Two swinging blades are held between a lower hub plate and this upper one. Take the rotor's axis and the top of the lower plate's central boss as datum, in mm.

The lower plate is 21 x 8.5 with round ends. Its boss is 4 across, with a hole for a 1.4 screw whose head is 2.7 wide and 1.2 high. Two pins of 2.4 stand at ±6.2 along the plate and rise 0.6 above the datum. The blades' roots turn on these pins just below you; they pull outward on them with about 11 N each at full speed (0.55 g, centred 25 from the axis) and lift with up to 0.25 N each. The hub spins at up to 8,500 rpm.

When the aircraft folds, another arm passes 4.3 above the datum. Customers take this part off to change a blade, so it must go back true every time. Four per aircraft, 800,000 a year.

The plate keeps the blades from lifting off their pins. Sockets 2.55 mm wide and 0.7 mm deep fit over the pins and set the plate true, to about 0.1 mm, each time a blade is changed. With that play they only catch a pin that leans outward by 0.1 mm; up to there each pin bears its blade's pull alone. 11 N at 1.05 mm above the lower plate makes 11.6 N mm, or 8.5 N/mm² at the root of a 2.4 mm pin, and ABS bears about 40. One central screw is then enough.

It is an ABS moulding with the lower plate's outline, 21 x 8.5 mm, and 2.3 mm high. That leaves 2 mm under the passing arm. The screw's head sinks into a 3 mm well, 1.4 mm deep, so nothing stands proud.

A solid plate of that height would be heavier and would sink as it cools. I hollow the top down to a 1.4 mm floor and leave a rim of 0.87 mm that thins to 0.82 mm at the top, ribs along and across that thin from 0.83 mm to 0.8 mm, and a ring round the well. Two of the cross ribs pass over the pins. The sides taper 2° so that the plate drops out of a simple mould. The pockets' walls are 0.9 mm deep and would drag on it if they were square, so they taper 1° too, and each pocket is widest at its mouth.

The model, in CadQuery:

```python
"""Upper hub. The brief's datum lies at z = 7.2 here, level with the plate's underside."""

import cadquery as cq

DRAFT = 0.6
SMALL_CLEAR = 1.6
SMALL_WELL = 3.0
BUSH_L = 1.5
BUSH_Z = (-8.95, -1.4)
END_PLAY = 0.12
PIVOT = 6.2
HUB_L = 21
HUB_W = 8.5
HUB_Z = (BUSH_Z[1] + BUSH_L + END_PLAY, 3.9, 5.1, 7.2, 8.6, 9.5)  # boss, lower plate, blade gap, upper plate, ribs
PIN_D = 2.4
PIN_IN = 0.6
HUB_SEAT = 8.1


under, floor, top = HUB_Z[3:]
underside = cq.Workplane("XY", origin=(0, 0, under))
mouth = cq.Workplane("XY", origin=(0, 0, top))

hub = underside.slot2D(HUB_L, HUB_W).extrude(top - under, taper=2)

# pockets between the rim, the ring and the ribs, drawn at their mouths; they narrow toward the floor, to leave the mould
pockets = (
    cq.Sketch()
    .slot(HUB_L - HUB_W, HUB_W - 1.8)
    .circle(SMALL_WELL / 2 + 0.8, mode="s")
    .rect(HUB_L, 0.8, mode="s")
    .rarray(PIVOT, 1, 3, 1)
    .rect(0.8, HUB_W, mode="s")
    .reset()
)
hub = hub.copyWorkplane(mouth).placeSketch(pockets).cutBlind(floor - top, taper=1)

hub = hub.copyWorkplane(mouth).circle(SMALL_WELL / 2).cutBlind(HUB_SEAT - top, taper=DRAFT)
hub = hub.copyWorkplane(mouth).hole(SMALL_CLEAR)
hub = (
    hub.copyWorkplane(underside)
    .pushPoints([(PIVOT, 0), (-PIVOT, 0)])
    .circle((PIN_D + 0.15) / 2)
    .cutBlind(PIN_IN + 0.1)
)

result = hub
```
